This crank takes a shoulder drive's torque to the rod that moves a robot's upper arm. We need 400 a year. Datums are its turning axis and the rod's middle plane, with the crank level and pointing back.
- Reducer output: face 200 mm to the right, spigot 160 × 5, nine M16 on radius 105 in threes 15° apart. Oil must stay in.
- Ball bearing 120 × 165 × 22 on the neighbouring arm, from 130 to 152 right. The reducers locate both parts sideways.
- Rod pin: 40 mm, 500 behind the axis. Rod and washers need 72 between faces. The rod stands up from the pin and swings 70° either way.
- Two buffers, 60 × 45 × 50 high, at radius 235 and 176 right, each held by two M6 screws 36 apart along the radius. Their struck ends lie 96° above and 86° below forward.
- Room: the arm's hub ends at 122, the housing starts at 215. Fixed stops reach in to radius 202.
- Zero gauge: with the crank level, one pin enters a 6 mm hole, 8 deep, in the rim straight ahead of the axis and 142 right. The other enters the housing.

Peak torque is 9,500 N m. The rod pulls with up to 56 kN.

The load enters at the hub and leaves in another plane, so hub, web, fork and buffer supports want to be one piece. Ductile iron, sand cast and then milled, gives that at 400 a year without a permanent mould.

The web is 50 mm thick and has a radius of 190 round the hub, so it passes inside the stops at 202. The fork's ears are bored 40 and are 34 thick, from 36 to 70 on each side. At 56 kN each bore bears about 28,000 / (40 × 34) = 21 MPa.

O-ring grooves at 178 and 243 mm lie inside and outside the M16 threads and keep the oil in. The bearing seat is 24 deep for a ring 22 wide. The ring can float there, since the reducers already locate the crank. A buttress stands behind each buffer and takes the blow end on. A ring-shaped hollow in the web and a window in the head save iron.

CAD program (build123d, mm):

```python
"""Crank."""

import math
from collections import namedtuple
from functools import cache
from build123d import *

X, Y, Z = Vector(1, 0, 0), Vector(0, 1, 0), Vector(0, 0, 1)


def polar(radius, angle):
    return radius * math.cos(math.radians(angle)), radius * math.sin(math.radians(angle))


def oblong(x0, x1, y0, y1, r=0):
    return [(x0 + r, y0 + r, r), (x1 - r, y0 + r, r), (x1 - r, y1 - r, r), (x0 + r, y1 - r, r)]


CRANK = 500
RANGE_3 = (-20, 120)
STOCK = 4  # on cast faces that are machined
LEAD_IN = 0.8
PITCH = {3: 0.5, 4: 0.7, 5: 0.8, 6: 1, 8: 1.25, 10: 1.5, 12: 1.75, 16: 2, 20: 2.5, 24: 3}
FINE = {10: 1, 12: 1.25, 16: 1.5}
POINT = 140  # of the carbide drills
GROOVE = (2.3, 4)
Reducer = namedtuple("Reducer", "body flange case_z flange_z screw screw_r screws carrier length pilot bore crank_r gear_r bolt bolt_r bolt_angles ratio")
ARM_GEAR = Reducer(320, 370, (15, 96), (50, 78), 12, 173, 12, 260, 100, 160, 42, 85, 24, 16, 105, (-15, 0, 15), 192)
HUB_SEALS = (178, 243)  # O-rings under a carrier, inside and outside its through bolts
PILOT_DEPTH = 6  # of the seat for a carrier's spigot
EYE_BEARING = (40, 80, 28)
CRANK_BEARING = (120, 165, 22)
STOP_ANGLES = (-25, -65)
DAMPER_R = 235
DAMPER_W = 176
DAMPER = (60, 45, 50)
DAMPER_SCREWS, OVERRUN = [(-18, 0), (18, 0)], 1  # degrees from the end of the range to the stop
DAMPER_LUG, LUG_W, LUG_DRAFT = [(140, 0), (270, 0, 4), (270, 44, 16), (100, 100)], 199, 1.5  # radial, and back from the damper's seat
HUB_W = 200
CRANK_W, FORK_W = 130, (36, 70)
CRANK_WEB = [(0, 0, 190), (-330, -35, 55)]
CRANK_HEAD = [(-CRANK, 0, 64), (-380, -55, 42), (-285, -55, 40), (-285, -5, 35)]
CRANK_WINDOW = [(-385, -56, 20), (-282, -58, 18), (-282, -18, 18)]


def tangents(circles):
    """For each circle of an outline, where the belt arrives and where it leaves."""
    spans = []
    for (x0, y0, r0), (x1, y1, r1) in zip(circles, [*circles[1:], circles[0]]):
        out = math.atan2(y1 - y0, x1 - x0) - math.acos((r0 - r1) / math.hypot(x1 - x0, y1 - y0))
        normal = Vector(math.cos(out), math.sin(out))
        spans.append((Vector(x0, y0) + normal * r0, Vector(x1, y1) + normal * r1))
    return [(spans[k - 1][1], spans[k][0]) for k in range(len(circles))]


def sketch(circles, plane=Plane.XY):
    touches, edges = tangents(circles), []
    for k, (arrive, leave) in enumerate(touches):
        edges.append(Edge.make_line(touches[k - 1][1], arrive))
        if circles[k][2]:
            edges.append(Edge.make_tangent_arc(arrive, arrive - touches[k - 1][1], leave))
    return plane * Face(Wire(edges))


def corners(points):
    """The outline of a polygon whose corners are (x, y) or (x, y, fillet)."""
    spots = [Vector(p[0], p[1]) for p in points]
    if sum(a.cross(b).Z for a, b in zip(spots, [*spots[1:], spots[0]])) < 0:
        return corners(points[::-1])
    circles = []
    for k, spot in enumerate(spots):
        r = points[k][2] if len(points[k]) > 2 else 0
        back, on = (spots[k - 1] - spot).normalized(), (spots[(k + 1) % len(spots)] - spot).normalized()
        middle = spot + (back + on) * (r / abs(on.cross(back).Z)) if r else spot
        circles.append((middle.X, middle.Y, math.copysign(r, on.cross(back).Z)))
    return circles


def level(z):
    return Plane.XY.offset(z)


def side(y, x=0, z=0):
    """The plane of a side view: sketch x is forward and sketch y is up."""
    return Plane((x, y, z), X, -Y)


def facing(at, way):
    """A plane that looks along way."""
    across = Y if abs(way.X) > 0.5 else X
    return Plane(at, across - way * across.dot(way), way)


def slab(circles, plane, run, draft=0, edge=0):
    """An outline drawn out along run, with draft, and with its far edge rounded."""
    with BuildPart() as part:
        face = sketch(circles, plane)
        extrude(face if face.normal_at().dot(run) > 0 else -face, run.length, taper=draft)
        if edge:
            fillet(part.faces().sort_by(Axis((0, 0, 0), run))[-1].edges(), edge)
    return part.part


def turned(profile, at=(0, 0, 0), way=Z):
    """A profile of (radius, height) or (radius, height, fillet), revolved."""
    with BuildPart() as part:
        revolve(sketch(corners(profile), Plane.XZ), Axis.Z)
    return facing(at, way) * part.part


def sleeve(bore, d, z0, z1, at=(0, 0, 0), way=Z):
    return turned([(bore / 2, z0), (d / 2, z0), (d / 2, z1), (bore / 2, z1)], at, way)


Cut = namedtuple("Cut", "kind at way d depth more pitch point", defaults=[0, POINT])


def tapped(at, way, d, depth, through=False, fine=False):
    return Cut("tapped", Vector(at), way, d, depth, through, (FINE if fine else PITCH)[d])


def reamed(at, way, d, depth, through=False):
    return Cut("reamed", Vector(at), way, d, depth, through)


def zero_mark(at, way):
    """One of two holes that a gauge's pins enter when their axis stands at zero"""
    return reamed(at, way, 6, 8)._replace(point=118)


def seat(at, way, d, depth, cored=0):
    """A fitting bore with a lead-in; cored is the hole that is there before."""
    return Cut("seat", Vector(at), way, d, depth, cored)


def recess(at, way, d, depth, cored=0):
    return Cut("recess", Vector(at), way, d, depth, cored)


def faced(at, way, d, cored=0, stock=STOCK):
    """A round boss that stands free, cut down to at."""
    return Cut("faced", Vector(at) + way * stock, way, d, stock, cored)


def groove(at, way, d, depth, width):
    """A ring groove in a face, about the diameter d."""
    return Cut("groove", Vector(at), way, d, depth, width)


def undercut(at, way, d, depth, bore):
    """A groove or back face that is cut through a bore."""
    return Cut("undercut", Vector(at), way, d, depth, bore)


def pilot_hole(cut):
    """Diameter and depth of the drilled hole under a tap or reamer."""
    if cut.kind == "tapped":
        return round(cut.d - cut.pitch + 0.01, 1), cut.depth + 3 * cut.pitch
    return cut.d - 0.2, cut.depth + (2 if cut.point == POINT else 0.1)


def removed(cut):
    r, z = cut.d / 2, -cut.depth
    if cut.kind == "pocket":
        w, h = cut.more
        return slab(oblong(-w / 2, w / 2, -h / 2, h / 2, r), facing(cut.at, cut.way), cut.way * z)
    if cut.kind == "groove":
        return sleeve(cut.d - cut.more, cut.d + cut.more, z, 0, cut.at, cut.way)
    mouth = [(0, 0), (r + LEAD_IN, 0), (r, -LEAD_IN)] if cut.kind == "seat" else [(0, 1), (r, 1)] if cut.kind == "faced" else [(0, 0), (r, 0)]
    floor = [(r, z), (0, z)]
    if cut.kind in ("tapped", "reamed") and not cut.more:
        d, depth = pilot_hole(cut)
        floor = [(r, z), (d / 2, z), (d / 2, -depth), (0, -depth - d / 2 / math.tan(math.radians(cut.point / 2)))]
    return turned(mouth + floor, cut.at, cut.way)


def boss(x, z, d, y0, y1, edge=0):
    """A round boss across the robot, d across at its end y1, with 2 degrees of draft."""
    run = abs(y1 - y0)
    return turned([(0, 0), (d / 2 + run * math.tan(math.radians(2)), 0), (d / 2, run, edge), (0, run)], (x, y0, z), Y * math.copysign(1, y1 - y0))


def carrier_bolts(gear):
    return [polar(gear.bolt_r, 60 + 120 * k + a) for k in range(3) for a in gear.bolt_angles]


def damper_ways(span):
    """At each end of an axis' range: the radius along which its damper meets the stop, and the way back from there."""
    angles = (STOP_ANGLES[0] + span[1] + OVERRUN, 90), (STOP_ANGLES[1] + span[0] - OVERRUN, -90)
    return [(X.rotate(Axis.Y, -angle), X.rotate(Axis.Y, -angle - turn)) for angle, turn in angles]


def damper_lugs(span, s, root):
    """Two buttresses on a hub, each behind its damper."""
    outlines = [[(*side(0).to_local_coords(out * r + back * (DAMPER[2] + behind)).to_tuple()[:2], *rest) for r, behind, *rest in DAMPER_LUG] for out, back in damper_ways(span)]
    return [slab(corners(outline), side(s * root), Y * s * (LUG_W - root), LUG_DRAFT) for outline in outlines]


def damper_seats(span, s, root):
    lean = math.tan(math.radians(LUG_DRAFT))
    return [Plane(out * DAMPER_R + Y * s * DAMPER_W + back * (DAMPER[2] + lean * (DAMPER_W - root)), out, Y * s * lean - back) for out, back in damper_ways(span)]


CRANK_LUGS = (RANGE_3, -1, CRANK_W)


def damper_holes(lugs):
    return [tapped(place.from_local_coords(at), place.z_dir, 6, 14) for place in damper_seats(*lugs) for at in DAMPER_SCREWS]


def hub_cuts(s, d):
    """Where a shoulder reducer's carrier is screwed on."""
    return [faced((0, s * HUB_W, 0), Y * s, d, 136), seat((0, s * HUB_W, 0), Y * s, ARM_GEAR.pilot, PILOT_DEPTH, 136),
            *[tapped((x, s * HUB_W, z), Y * s, 16, 34) for x, z in carrier_bolts(ARM_GEAR)],
            *[groove((0, s * HUB_W, 0), Y * s, d, *GROOVE) for d in HUB_SEALS]]


def crank_rooms():
    """The fork for the drive rod, and the step beside it."""
    gap = FORK_W[0] + 2
    return [slab(corners([(-620, -130), (-450, -130), (-432, -30, 20), (-220, 36), (-220, 120), (-620, 120)]), side(-gap), Y * 2 * gap),
            slab(corners([(-620, -68), (-620, -CRANK_W), (-388, -CRANK_W), (-440, -68, 20)]), level(-130), Z * 250)]


def fork_bosses(x):
    return [sleeve(0, 62, FORK_W[0] - 2, FORK_W[1] + STOCK, (x, 0, 0), Y * s) for s in (1, -1)]


def fork_cuts(x):
    """The ears of a drive rod's fork: faced outside and inside, and bored."""
    return [cut for s in (1, -1) for cut in (
        recess((x, s * (FORK_W[1] + 12), 0), Y * s, 66, 12),
        seat((x, s * FORK_W[1], 0), Y * s, EYE_BEARING[0], FORK_W[1] - FORK_W[0] + 3),
        undercut((x, s * FORK_W[0], 0), Y * s, 63, 4, EYE_BEARING[0]))]


@cache
def crank_casting():
    with BuildPart() as crank:
        add(slab(CRANK_HEAD, side(-CRANK_W), Y * (CRANK_W + 68), 1.5, 10))
        for room in crank_rooms():
            add(room, mode=Mode.SUBTRACT)
        add(slab(CRANK_WEB, side(-CRANK_W), Y * -50, 4, 16))
        add(boss(0, 0, 280, -170, -HUB_W - STOCK))
        add(fork_bosses(-CRANK))
        add(damper_lugs(*CRANK_LUGS))
        add([turned([(0, CRANK_W), (79, CRANK_W), (78, CRANK_W + 19), (68, CRANK_W + 19), (68, HUB_W + STOCK), (0, HUB_W + STOCK)], way=-Y),
             turned([(100, CRANK_W), (168, CRANK_W), (164, CRANK_W + 24, 10), (104, CRANK_W + 24, 10)], way=-Y),
             slab(CRANK_WINDOW, side(-200), Y * 300), sleeve(0, 32, -80, 80, (-CRANK, 0, 0), Y)], mode=Mode.SUBTRACT)
    return crank.part


CRANK_CUTS = [*hub_cuts(-1, 284), seat((0, -CRANK_W, 0), Y, CRANK_BEARING[1] + 0.02, CRANK_BEARING[2] + 2, 136), *fork_cuts(-CRANK)]
CRANK_HOLES = [*damper_holes(CRANK_LUGS), zero_mark((CRANK_WEB[0][2], -CRANK_W - 12, 0), X)]
blank = crank_casting()
cuts = CRANK_CUTS + CRANK_HOLES

with BuildPart() as part:
    add(blank)
    add([removed(cut) for cut in cuts], mode=Mode.SUBTRACT)

result = part.part
```
